An end flange is needed that joins a hand-operated isolation valve to a CF25 vacuum line and carries the 1.2 kg valve in any position, along with 5 N m from a strong hand on its wheel. Measured from the front face, it meets an ISO 3669 flange through a flat copper gasket (outside 54 mm, gasket recess 33 mm, knife tip on 27.7 mm and 0.65 mm down, four 6.7 mm holes on 41.3 mm at 45° to the valve's centre plane), takes a 304L port tube of 25.4 mm outside and 22.8 mm bore that ends 4.2 mm behind the face, and must clear the valve's body flange, 17.1 mm behind it. The joint works at 1e-9 mbar, is baked at 150 °C and helium-tested from outside to 5e-9 mbar l/s with no gas trapped on the vacuum side, and 800 flanges are needed a year.

The copper gasket needs a harder, accurate circular edge, and the 304L tube needs a metal it can be welded to, so the flange is turned from 304L. Holes are then drilled and grooves milled, and it is electropolished after welding.

- **Knife:** a 20° outer flank rises to the tip. With the tip 0.65 mm below the face, a flange laid face down does not rest on it.
- **Tube joint:** the tube enters a 25.5 mm socket and stops at a lip of its own 22.8 mm bore. Welding from inside closes the socket gap to the vacuum. The lip puts the seam 3.0 mm behind the recess floor, away from the knife. 
- **Leak test:** two grooves, 1.5 mm wide and 1.3 mm deep, run from rim to recess, so helium reaches the gasket's outer edge.
- **Thickness:** 12 mm leaves 5.1 mm to the valve's body flange.
- **Hand load:** 5 N m ÷ 29.2 mm between bolt pairs adds 171 N per pair.

The model, in build123d:

```python
"""CF flange. The front face is z = 0 and looks up."""

import math
from build123d import *

EDGE = 0.5  # chamfer on the two outer rims
WELD_FIT = 0.1  # play of welded sockets
CF_D, CF_T, CF_BORE = 54, 12, 22.8
CF_HOLES, CF_HOLE_D, CF_CIRCLE = 4, 6.7, 41.3
CF_RECESS_D, CF_FLOOR = 33, 1.2
KNIFE_D, KNIFE_DEPTH, KNIFE_ANGLE = 27.7, 0.65, 20
KNIFE_FOOT = 0.9  # flat between flank and wall, as wide as the tool
CF_RECESS_DEPTH = KNIFE_DEPTH + ((CF_RECESS_D - KNIFE_D) / 2 - KNIFE_FOOT) * math.tan(math.radians(KNIFE_ANGLE))
LEAK_W, LEAK_DEPTH = 1.5, 1.3  # leak-test grooves
CF_LIP = 4.2  # front face to the tube's end
CF_RELIEF_D = 28
CF_RELIEF_DEPTH = 4
PORT_D = 25.4


def disc(d, z0, z1, mode=Mode.ADD):
    with Locations((0, 0, (z0 + z1) / 2)):
        Cylinder(d / 2, abs(z1 - z0), mode=mode)


def bore(d, z0, z1):
    disc(d, z0, z1, Mode.SUBTRACT)


def rims(piece, *places):
    """The circular edges at each (diameter, height)."""
    circles = piece.edges().filter_by(GeomType.CIRCLE)
    return [e for e in circles if any(math.dist((2 * e.radius, e.arc_center.Z), p) < 1e-3 for p in places)]


with BuildPart() as flange:
    disc(CF_D, -CF_T, 0)
    chamfer(rims(flange, (CF_D, 0), (CF_D, -CF_T)), EDGE)
    with BuildSketch(Plane.XZ):  # gasket recess and knife edge
        Polygon((0, 0), (0, -CF_FLOOR), (KNIFE_D / 2, -CF_FLOOR), (KNIFE_D / 2, -KNIFE_DEPTH),
                (CF_RECESS_D / 2 - KNIFE_FOOT, -CF_RECESS_DEPTH), (CF_RECESS_D / 2, -CF_RECESS_DEPTH),
                (CF_RECESS_D / 2, 0), align=None)
    revolve(axis=Axis.Z, mode=Mode.SUBTRACT)
    Hole(CF_BORE / 2)
    bore(PORT_D + WELD_FIT, -CF_T, -CF_LIP)
    bore(CF_RELIEF_D, -CF_T, CF_RELIEF_DEPTH - CF_T)
    with PolarLocations(CF_CIRCLE / 2, CF_HOLES, 180 / CF_HOLES):
        Hole(CF_HOLE_D / 2)
    for way in (1, -1):
        with BuildSketch(Plane.XZ.offset(way * CF_D / 2)):
            SlotOverall(2 * LEAK_DEPTH, LEAK_W, rotation=90)
        extrude(amount=-way * ((CF_D - CF_RECESS_D) / 2 + EDGE), mode=Mode.SUBTRACT)

result = flange.part
```
